In the dial movement of a rubber hardness gauge, 3,000 a year, a lower plate carries the bottom bearings of three gear arbors, with tooth loads under 0.2 N. With the centre arbor at (0, 0) mm, the others stand at (-3.5, 10.2) and (10.6, -2.2); the centre and third arbors run in jewels 2.5 mm in diameter and 1 mm thick, the second in a 6 mm bearing cup with a 7 mm flange, and three pillars with 2.97 mm spigots stand on a 16 mm radius at 60, 180 and 300°. A 4 mm spindle slides along the y axis, its centre 4 mm below the plate's top face, with a 7 mm ring between y = -20 and -12.2 and an upright 3 mm pin on it that must pass freely, and the whole plate has to stay within 20.3 mm of the centre.

Three arbors must stand at true centre distances in a plate that also leaves a path for the spindle's ring and pin. The loads are tiny, so position and room decide the shape.

It is laser cut from 1.5 mm C260 brass sheet. The spindle's surface lies 2 mm below the top face, so this leaves 0.5 mm of air; 2 mm sheet would rub. The jewels, 1 mm thick, fit within it.

The outline follows the pillars and arbors with a 3.5 mm rim, which keeps it 19.5 mm from the centre at most. Between the pillars at 180 and 300° it cuts back towards the centre arbor, and ring and pin travel in that gap. Round the bearing cup it swells to 9 mm, for 1.5 mm of wall.

A laser-cut edge is no bearing fit, so all holes are reamed afterwards: 2.48 mm to press the jewels, 6 mm for the cup, and 3 mm for the pillars, whose 0.03 mm of play lets the bridge come off again.

CAD program (build123d, mm):

```python
"""Bridge."""

from math import cos, radians, sin, sqrt
from build123d import *

FINE_PRESS = 0.02
SPINDLE_D = 4
MODULE = 0.3
RACK_PINION_TEETH = 12
WHEEL_TEETH = 59
CENTRE_TEETH = 13
PLATE_T = 1.5
BRIDGE_RIM = 3.5
PILLAR_R = 16
PILLAR_ANGLES = (60, 180, 300)
PILLAR_SPIGOT = 3
JEWEL_D = 2.5
TAKE_UP_ANGLE = -12
COCK_D = 6
COCK_BOSS = 9
RACK_LINE = SPINDLE_D / 2 - MODULE
CENTRES = MODULE * (WHEEL_TEETH + CENTRE_TEETH) / 2
RACK_X = -RACK_LINE - MODULE * RACK_PINION_TEETH / 2
RACK_Y = sqrt(CENTRES**2 - RACK_X**2)
JEWEL_HOLE = JEWEL_D - FINE_PRESS  # reamed under size for the bought jewels


def polar(r, angle):
    return r * cos(radians(angle)), r * sin(radians(angle))


CENTRE_AT, RACK_AT, TAKE_UP_AT = (0, 0), (RACK_X, RACK_Y), polar(CENTRES, TAKE_UP_ANGLE)
PILLARS = [polar(PILLAR_R, a) for a in PILLAR_ANGLES]
BRIDGE_BORES = {JEWEL_HOLE: [CENTRE_AT, TAKE_UP_AT], COCK_D: [RACK_AT], PILLAR_SPIGOT: PILLARS}


def bridge_outline():
    with BuildSketch() as outline:
        Polygon(PILLARS[0], RACK_AT, PILLARS[1], CENTRE_AT, PILLARS[2], TAKE_UP_AT, align=None)
        offset(amount=BRIDGE_RIM)
        fillet(outline.vertices().sort_by_distance(CENTRE_AT)[0], BRIDGE_RIM)
        with Locations(RACK_AT):
            Circle(COCK_BOSS / 2)
    return outline.sketch


with BuildPart() as bridge:
    extrude(bridge_outline(), amount=PLATE_T, dir=(0, 0, 1))
    for d, places in BRIDGE_BORES.items():
        with Locations(*places):
            Hole(d / 2)

result = bridge.part
```
